On top of a robotic mower sits the control that halts it in an emergency. Design the piece that the hand hits.

It goes onto the plunger of a sealed switch: 9 mm in diameter, with its end 16.5 mm above the floor of a round well. The well is 41.6 mm across at that floor and opens slightly upward. The switch opens its contact after 1.5 mm and reaches its own end at 3 mm; it must never be driven that far. Its plunger runs in a guide 20 mm long, with 0.1 mm of play. Around the well the console's surface lies about 14 mm above the well's floor and slopes down toward the rear by some 9°. The button has to stand above it even when pressed.

A palm, a fist or a gloved finger will strike it anywhere, also at the rim. Should someone put the mower on its back, it may carry the whole 95 N. It stays outdoors in full sun. 12,000 a year.

The button itself has to protect the switch. Its skirt ends 2.5 mm above the well's floor, so it lands there after the contact has opened at 1.5 mm and before the switch's end at 3. A blow on the rim tilts it only by the play in the plunger's guide, 0.1 mm in 20, which lowers the skirt by about 0.1 mm on that side; the plunger still goes 2.4 mm. The skirt's ring has an area of about 260 mm², so 95 N is only 0.4 MPa.

It is 40 mm across, which fills the well with 0.8 mm to spare all round and gives a palm a large target. The top stands 20 mm above the floor at its middle, about 6 mm over the console, and still 3 when pressed. It slopes by 8° to follow the console, and its edge is rounded by 3.5 mm for the hand.

ASA keeps its red in sunlight. The piece is injection moulded with 2.2 mm walls, parted at the lower rim, where the well hides the gate. A boss inside takes 7 mm of the plunger in a 9.05 mm hole, with room for the bond.

CAD program (CadQuery, mm):

```python
"""Stop button. Its skirt lands on the well's floor before the switch reaches its end."""

import math
import cadquery as cq

DRAFT = 1
STOP_D = 40
STOP_FLOOR_Z = 225
STOP_TOP_Z = 245
STOP_TILT = 8
STOP_TRAVEL = 2.5
PLUNGER_D = 9
PLUNGER_TOP = 16.5


def tan(angle):
    return math.tan(math.radians(angle))


def peg(d, start, end, draft=DRAFT):
    """A round boss or hole that has its diameter at start and narrows toward end."""
    length = abs(end - start)
    direction = cq.Vector(0, 0, math.copysign(1, end - start))
    return cq.Workplane(obj=cq.Solid.makeCone(d / 2, d / 2 - length * tan(draft), length, cq.Vector(0, 0, start), direction))


def stop_cap(depth):
    top = cq.Plane(origin=(0, 0, STOP_TOP_Z - STOP_FLOOR_Z - depth), xDir=(1, 0, 0), normal=(0, -tan(STOP_TILT), 1))
    cap = peg(STOP_D - 2 * depth, STOP_TRAVEL - depth, 30).cut(cq.Workplane(top).circle(40).extrude(30))
    return cap.faces(">Z").edges().fillet(3.5 - depth)


result = (
    stop_cap(0)
    .cut(stop_cap(2.2))
    .union(peg(PLUNGER_D + 3, PLUNGER_TOP - 7, PLUNGER_TOP + 2.4, draft=-DRAFT))
    .cut(peg(PLUNGER_D + 0.05, PLUNGER_TOP, PLUNGER_TOP - 7, draft=-0.6))  # bonded on the switch's plunger
)
```
